At the top of a robot's upper arm, this part hangs the arm's two side plates and its elbow actuator from a rotary joint. The datum is the centre of the joint's output face, with the arm pointing down. That face is 59 mm across and has an 18 mm pilot, through which a cable passes, and six M4 threads on a 52 mm circle. Round the output, a ring that doesn't turn begins 4 mm above the face. The side plates' inner faces stand 39 mm to each side. The actuator's eye is 22 mm across with a ball 16 wide, on an 8 mm pin 36.5 mm behind the datum and 9 below. Its 56 mm housing begins 16.5 mm below the pin. The actuator pushes with up to 4,500 N. The joint turns the arm with up to 98 N m. With the arm held level, 15 kg acts 547 mm from the face. The yearly number is 200.

The payload bends the joint face with 147 N × 0.547 m = 80 N m. Over six screws on a 52 mm circle, the most loaded one sees about 4 × 80,000 / (6 × 52) = 1.0 kN, which an M4 holds easily, so a 7 mm top plate is enough. The joint's torque asks more of the screws, as only friction carries it. With a coefficient of 0.15, each must clamp with 98,000 / (6 × 26 × 0.15) = 4.2 kN. Class 8.8 gives about 4 kN and could slip, so the six screws must be class 12.9, tightened to 5 N m, which gives about 7 kN.

The eye sits so high that it stands 2 mm above the output face, which leaves 2 mm under the fixed ring. I let it through in a 16.2 mm slot, open to the rear and placed between two of the six screws. On each side of the slot a solid lug, 18 mm high, carries the pin out to the side plate.

Below, the block is hollowed to two cheeks 8.5 mm thick and 61 mm apart. That leaves 2.5 mm on each side of the actuator's housing, and room for the cable and a hex key. Three M4 screws a side hold the plates. It is milled from 7075.

The part in FreeCAD (millimetres):

```python
"""Arm block. Joins the upper arm's plates under the yaw output. It holds the elbow actuator's eye high up behind that output, on a pin that runs on into the plates"""

import math
import FreeCAD as App
import Part
from FreeCAD import Vector

SCREWS = {2: (0.4, 2.4, 3.8, 1.5), 2.5: (0.45, 2.9, 4.5, 2), 3: (0.5, 3.4, 5.5, 2.5), 4: (0.7, 4.5, 7, 3), 5: (0.8, 5.5, 8.5, 4),
          6: (1, 6.6, 10, 5), 8: (1.25, 9, 13, 6), 10: (1.5, 11, 16, 8), 12: (1.75, 13.5, 18, 10)}
TIGHT = 0.02
END_PLAY = 0.2  # where two faces must not both bear

R20 = {"out_pcd": 52, "out_m": 4, "pilot": 18}
ELBOW = {"ball_w": 16, "pin": 8}
ELBOW_EYE = (36.5, -9)
ARM_PIVOT = ((15, 28, 7), 6, 39)
ARM_BLOCK_SCREWS, ARM_FRONT, ARM_REAR = [(-22, -12), (12, -22), (38, -24)], -31, ELBOW_EYE[0] + 10
X, Z = Vector(1, 0, 0), Vector(0, 0, 1)


def polar(radius, angle, z=0):
    return Vector(radius * math.cos(math.radians(angle)), radius * math.sin(math.radians(angle)), z)


def oblong(u0, u1, v0, v1, start, end, radius=0):
    """A block from start to end along z, with its upright edges rounded."""
    box = Part.makeBox(u1 - u0, v1 - v0, end - start, Vector(u0, v0, start))
    if radius:
        box = box.makeFillet(radius, [e for e in box.Edges if e.BoundBox.ZLength > 1])
    return box


def screw_holes(seats, m, grip, sunk=0):
    """Clearance holes under the seats of screw heads, with counterbores above them."""
    holes = [Part.makeCylinder(SCREWS[m][1] / 2, grip, seat, Z) for seat in seats]
    if sunk:
        holes += [Part.makeCylinder((SCREWS[m][2] + 0.7) / 2, sunk, seat - Z * sunk, Z) for seat in seats]
    return holes


def side_bore(point, d, half):
    """A hole along x through both flanks, at (y, z)."""
    y, z = point
    return Part.makeCylinder(d / 2, 2 * half, Vector(-half, y, z), X)


ARM_BOLTS = 30  # the elbow actuator's eye lies between two of the yaw output's bolts

half, (ey, ez), wall = ARM_PIVOT[2], ELBOW_EYE, 8.5
clevis = (ELBOW["ball_w"] + END_PLAY) / 2  # half the width of the fork that takes a rod end's ball

corners = [(ARM_FRONT, 0), (ARM_FRONT, -19), (4, -19), (4, -30), (ARM_REAR, -30), (ARM_REAR, 0)]
profile = Part.makePolygon([Vector(-half, y, z) for y, z in corners + corners[:1]])
block = Part.Face(profile).extrude(X * (2 * half))

block = block.cut(oblong(wall - half, half - wall, -60, 60, -30, ez - 9))
block = block.cut(oblong(wall - half, half - wall, -60, ey - 8.5, -30, -7, 5.5))
block = block.cut(oblong(-clevis, clevis, ey - 14, 60, -30, 0, 5.5))
block = block.cut(Part.makeCylinder(R20["pilot"] / 2, 30, Vector(0, 0, -30)))

output_seats = [polar(R20["out_pcd"] / 2, ARM_BOLTS + 30 + 60 * k, -6) for k in range(6)]
for hole in screw_holes(output_seats, R20["out_m"], 6, 1):
    block = block.cut(hole)

block = block.cut(side_bore(ELBOW_EYE, ELBOW["pin"] - TIGHT, half))
for point in ARM_BLOCK_SCREWS:
    block = block.cut(side_bore(point, 4, half))

result = block.removeSplitter()
Part.show(result)
```
